Two of these join a camera cage to its tilt axis, one on each side. The datum is where the tilt axis meets the cage's upright post, a 16 mm tube. A hollow shaft of 20 mm diameter ends 14 mm from it, with an 8 mm bore and four M3 threads on a 14 mm circle; the housing round the shaft starts at 16 mm and must not be touched. On one side a 3 mm peg, 15 mm across from the axis and 8 mm along the post, has to reach into a stop groove in that housing. On the other, a motion sensor is held by two M2 screws 18 mm apart, 28 mm across. Leads with their plugs already fitted come out of the shaft there. The tilt motor gives up to 1 N m, each side carries 27 N, and the post must be adjustable in height. 600 a year are required.

One shape serves both sides, which doubles the batch: every copy has the peg's hole and the sensor's threads. It is milled from 6061 bar and reamed for the post, and the slit is cut last.

The post passes through a split ring 26 mm high, drawn shut by an M3 screw across a 2.4 mm slit. Motor torque tries to tip the post, and the length of the bore resists that without relying on friction.

The pad's face lies at 15 mm, 1 mm clear of the housing, with a recess 1 mm deep that centres the shaft. Its four screws go in from the far side through 6 mm holes before the post is fitted.

A wing, 5 mm thick, reaches out to 34 mm for peg and sensor. A channel 5.2 mm wide and 5.4 deep runs from the shaft's bore out through the wing's end. It is open, so the leads are laid in without threading their plugs through a hole.

CAD program (CadQuery, mm):

```python
"""Tilt clamp. Round a post; its pad toward +x is screwed to a shaft's end. The leads are laid in an open channel of the pad, plugs and all."""

import math
import cadquery as cq

LEAD_IN = 0.4
PIN_PRESS = 0.02
CROSS_PIN = 3
CLEAR = {2: 2.4, 2.5: 2.9, 3: 3.4, 4: 4.5, 5: 5.5, 6: 6.6}  # clearance holes of the screws
DRIVE_BEARING = (20, 27, 4)
DRIVE_BORE = 8
DRIVE_NOSE = 2
SHAFT_SCREW_R = 7
TILT_PEG = (17, 28)
POST_D = 16
POST_TO_DRIVE = 16
POST_EAR = 16
HEAD_EAR, TAPPED_EAR = 4.2, 7.8  # a post clamp's outer faces, from the middle of its slit
WING_T, WING_Y, LEAD_WAY, SENSOR_Y, SENSOR_SCREW_Z = 5, 34, 5.2, 28, 9  # a tilt clamp's wing, for the stop's peg or the inertial sensor


def polar(r, degrees):
    return r * math.cos(math.radians(degrees)), r * math.sin(math.radians(degrees))


def ring_of(r, count, start=0):
    return [polar(r, start + 360 * k / count) for k in range(count)]


def pair(x, y):
    return [(x, y), (x, -y)]


SHAFT_SCREWS = ring_of(SHAFT_SCREW_R, 4, 45)

TILT_PAD = POST_TO_DRIVE - DRIVE_NOSE + 1
TILT_HEADS, LEAD_FLOOR = TILT_PAD - 5.8, TILT_PAD - 5.4  # where the shaft's screws bear, and the floor of the leads' channel

r, inner = POST_D / 2 + 3, TILT_PAD - WING_T
ear_root = -math.sqrt(r**2 - HEAD_EAR**2)  # where the head's ear meets the ring

clamp = (
    cq.Workplane("XY", origin=(0, 0, -13))
    .moveTo(TAPPED_EAR, -r)
    .lineTo(TILT_PAD, -r)
    .lineTo(TILT_PAD, WING_Y)
    .lineTo(inner, WING_Y)
    .lineTo(inner, r)
    .lineTo(0, r)
    .threePointArc((-r, 0), (-HEAD_EAR, ear_root))
    .lineTo(-HEAD_EAR, -POST_EAR - 3.5)
    .lineTo(TAPPED_EAR, -POST_EAR - 3.5)
    .close()
    .moveTo(0, 0)
    .circle(POST_D / 2)
    .extrude(26)
)

# Lead-ins at both ends of the bore
clamp = clamp.edges("%CIRCLE").edges(cq.selectors.RadiusNthSelector(0)).chamfer(LEAD_IN)

for x, y, radius in [
    (TILT_PAD, -r, 0.5),
    (TILT_PAD, WING_Y, 1),
    (inner, WING_Y, 1),
    (inner, r, 3.1),
    (-HEAD_EAR, ear_root, 3.1),
    (TAPPED_EAR, -r, 3.1),
]:
    clamp = clamp.edges("|Z").edges(cq.selectors.NearestToPointSelector((x, y, 0))).fillet(radius)

# the slit and its screw
slit = cq.Workplane("XY").box(2.4, POST_EAR + 4 - POST_D / 2 + 1, 26).translate((0, -(POST_EAR + 4 + POST_D / 2 - 1) / 2, 0))
tapped = cq.Workplane("YZ").moveTo(-POST_EAR, 0).circle(3 / 2).extrude(TAPPED_EAR)
clearance = cq.Workplane("YZ").moveTo(-POST_EAR, 0).circle(CLEAR[3] / 2).extrude(-HEAD_EAR)
clamp = clamp.cut(slit).cut(tapped).cut(clearance)

# the screws' heads go in through the far wall
heads = cq.Workplane("YZ", origin=(-r - 1, 0, 0)).pushPoints(SHAFT_SCREWS).circle(6 / 2).extrude(r + 1 + TILT_HEADS)
clamp = clamp.cut(heads)

# the shaft's seat, the leads' channel, and the holes for the peg and the sensor
slot_half = WING_Y / 2 - (LEAD_WAY - DRIVE_BORE) / 2
clamp = (
    clamp.copyWorkplane(cq.Workplane("YZ", origin=(TILT_PAD, 0, 0)))
    .moveTo(0, 0)
    .circle((DRIVE_BEARING[0] + 0.05) / 2)
    .cutBlind(-1)
    .pushPoints(SHAFT_SCREWS)
    .circle(CLEAR[3] / 2)
    .cutBlind(TILT_HEADS - TILT_PAD)
    .moveTo(WING_Y / 2, 0)
    .slot2D(2 * slot_half + LEAD_WAY, LEAD_WAY)
    .cutBlind(LEAD_FLOOR - TILT_PAD)
    .pushPoints([polar(*TILT_PEG)])
    .circle((CROSS_PIN - PIN_PRESS) / 2)
    .cutBlind(-WING_T)
    .pushPoints(pair(SENSOR_Y, SENSOR_SCREW_Z))
    .circle(2 / 2)
    .cutBlind(-WING_T)
)

result = clamp
```
